Half of a robot's elbow shaft, this piece enters from the right and goes on outward to carry a levelling link. Distances are in mm from the arm's mid-plane, outward.

- 34 to 54: inside a spacer, bore 60.1.
- 54 to 76: elbow taper bearing, bore 60, which must slide on.
- 76 to 84: lip seal for an 80 shaft.
- 92 to 150: fork ear, bore 80 H7, then a KM16 nut (M80 × 2), 15 wide.
- 173 to 181: lip seal for a 70 shaft.
- 182 to 260: two taper bearings, bore 50, pressed on, then a KM10 nut (M50 × 1.5), 11 wide.
- An M20 tie bolt on the axis, head seat at 204, pulls this piece toward its partner on the left.
- The link's cap leaves room to 278.
- Peak loads: 40 kN at the elbow bearing, 20 kN at 221.
- One per robot, 800 a year.

Every neighbour goes on from one end or the other, so the diameters step down both ways from the 80 mm seat: to 60 inward, to 70 and 50 outward. One turned bar does it, 240 mm long.

The weakest place is the shoulder of the 50 mm seat. With the 22 mm bolt hole through it, 20 kN × 39 mm gives about 66 MPa. Plain steel would bear that, but the seats must survive being drawn in and out. So I take 42CrMo4, temper it, and grind the seats afterwards.

The fits follow the assembly. The 60 mm end is 0.02 under size, so that the tie bolt can push the bearing home. The 80 mm seat is 0.03 under, to slide through the ear. The 50 mm seat is 0.025 over, to grip its bearings.

The bolt's head sits in a 32 mm counterbore, 70 mm deep, clear of the outer nut and the cap.

The model, in CadQuery:

```python
"""Link journal. z runs outward from its inner end, which lies 33.75 from the arm's mid-plane."""

import cadquery as cq

SNUG = 0.025  # interference of a bearing ring: N7 in a housing, m5 on a shaft
ELBOW_JOURNAL = 80
ELBOW_SHOULDER = 52
SLIDING = 0.03
TAPER_BIG = (60, 110, 23.75, 22, 19)
CONE_PLAY = 0.02
ELBOW_NOSE = 20
TIE_SEAT = 204
ELBOW_CONE_Y = ELBOW_SHOULDER + TAPER_BIG[2] - TAPER_BIG[3]
JOURNAL_Y = ELBOW_CONE_Y - ELBOW_NOSE

edge = 0.8
length = 240

# radii of the outside, from z = 0 upward
cone_seat = (60 - CONE_PLAY) / 2
journal = (ELBOW_JOURNAL - SLIDING) / 2
collar = 70 / 2
bearing_seat = (50 + SNUG) / 2
thread = 50 / 2

# where each outside step ends
cone_end = ELBOW_NOSE + TAPER_BIG[3]
journal_end = cone_end + 71 + 20
collar_end = journal_end + 15.5
bearing_end = collar_end + 75.5

# the stepped bore
bore = 22 / 2
wide_bore = 32 / 2
seat = TIE_SEAT - JOURNAL_Y

outside = [
    (cone_seat - edge, 0), (cone_seat, edge), (cone_seat, cone_end),
    (journal - edge, cone_end), (journal, cone_end + edge),
    (journal, journal_end - edge), (journal - edge, journal_end),
    (collar, journal_end), (collar, collar_end - edge), (collar - edge, collar_end),
    (bearing_seat, collar_end), (bearing_seat, bearing_end),
    (thread, bearing_end), (thread, length - edge), (thread - edge, length),
]
inside = [
    (bore + edge, 0), (bore, edge),
    (bore, seat - edge), (bore + edge, seat),
    (wide_bore, seat), (wide_bore, length - edge), (wide_bore + edge, length),
]

result = (
    cq.Workplane("XZ")
    .polyline(outside + inside[::-1])
    .close()
    .revolve(360, (0, 0, 0), (0, 1, 0))
)
```
